In this toy gearbox, speed falls step by step as the drive zigzags between two standing shafts. One repeated gear should make all the steps.

- Shafts: 2 mm steel (up to 2.014), 9.7 mm apart. The gears turn freely, at different speeds on the same shaft.
- Each step reduces 2.8:1. The first gear is driven by a 10-tooth pinion, module 0.5, 20°, profile shift 0.25.
- Gears touch end to end in each stack and repeat every 5.6 mm. One stack is offset by 2.5 mm from the other.
- Beside one shaft, a sliding gear 3.4 mm wide must pass between the larger wheels without touching two. It has 16 teeth, profile shift 0.2, at 11.2 mm centres.
- Worst tooth force: 20 N, with the car's wheels held.
- Runs dry, indoors.
- 50,000 a year, five to a car.

A 2.8:1 step from a 10-tooth pinion needs a 28-tooth wheel. If each gear carries both, five copies make all five steps from one mould. Acetal suits small teeth, and its bore runs dry on a steel shaft. The teeth run dry on acetal, which wears faster than acetal on steel, so their wear should be tested.

The length is 5.6 mm, the repeat of the stack, so no spacers are needed between the gears. The wheel's face is 2 mm. That leaves 3.6 mm between wheels for the 3.4 mm sliding gear. It also keeps the overlapping wheels of the two stacks apart, by 0.5 mm on one side and 1.1 mm on the other. The pinion gets the remaining 3.6 mm.

The wheel has a profile shift of 0.15 and the pinion 0.25, which suits the 9.7 mm centres and thickens the pinion's roots. Between its roots and the bore, 0.95 mm of wall remains.

The bore is 2.1 mm, free on the thickest shaft. A tooth force of 20 N is a rare load on a 2 mm face, and should be tested.

The model, in build123d:

```python
"""Free double gear. A wheel and a pinion in one; a gap of the wheel lies in line with a tooth of the pinion."""

import math
from build123d import *

FREE_BORE = 2.1
LEAD_IN = 0.3
MODULE = 0.5
PRESSURE_ANGLE = 20
THINNING = 0.04  # of each tooth, for backlash
PINION = (10, 0.25)
WHEEL = (28, 0.15)
SHIFT_STEP = 5.6  # from wheel to wheel along a stack
GEAR_FACE = 2
DOUBLE_L = SHIFT_STEP


def towards(point, length, angle):
    return point[0] + length * math.cos(math.radians(angle)), point[1] + length * math.sin(math.radians(angle))


def tip_radius(gear):
    teeth, shift = gear
    return MODULE * (teeth / 2 + 1 + shift)


def gear_outline(gear, turn=0, inset=0):
    """Involute spur teeth with full round roots, the first one at the angle turn; inset is taken off all round."""
    teeth, shift = gear
    pitch, alpha = MODULE * teeth / 2, math.radians(PRESSURE_ANGLE)
    base, tip = pitch * math.cos(alpha), tip_radius(gear) - inset
    root = tip - 2.25 * MODULE
    thickness = MODULE * (math.pi / 2 + 2 * shift * math.tan(alpha)) - THINNING - 2 * inset / math.cos(alpha)

    def half_angle(radius):
        roll = math.acos(min(base / radius, 1))
        return math.degrees(thickness / (2 * pitch) + math.tan(alpha) - alpha - math.tan(roll) + roll)

    radii = [base + (tip - base) * (k / 4) ** 1.5 for k in range(5)]
    step = 360 / teeth
    with BuildSketch() as outline:
        with BuildLine():
            for k in range(teeth):
                middle = turn + k * step
                for side in (-1, 1):
                    Spline([towards((0, 0), r, middle + side * half_angle(r)) for r in radii])
                ThreePointArc(*[towards((0, 0), tip, middle + side * half_angle(tip)) for side in (-1, 0, 1)])
                ThreePointArc(*[towards((0, 0), r, middle + a) for r, a in ((base, half_angle(base)), (root, step / 2), (base, step - half_angle(base)))])
        make_face()
    return outline.sketch


def shaft_bore(d, z0, z1):
    """A bore with a lead-in at both mouths, to subtract."""
    r = d / 2
    with BuildPart() as bore:
        with BuildSketch(Plane.XZ):
            Polygon((0, z0), (r + LEAD_IN, z0), (r, z0 + LEAD_IN), (r, z1 - LEAD_IN), (r + LEAD_IN, z1), (0, z1), align=None)
        revolve(axis=Axis.Z)
    return bore.part


with BuildPart() as gear:
    extrude(gear_outline(WHEEL, 180 / WHEEL[0]), GEAR_FACE, dir=(0, 0, 1))
    with BuildSketch(Plane.XY.offset(GEAR_FACE)):
        add(gear_outline(PINION))
    extrude(amount=DOUBLE_L - GEAR_FACE)
    add(shaft_bore(FREE_BORE, 0, DOUBLE_L), mode=Mode.SUBTRACT)

result = gear.part
```
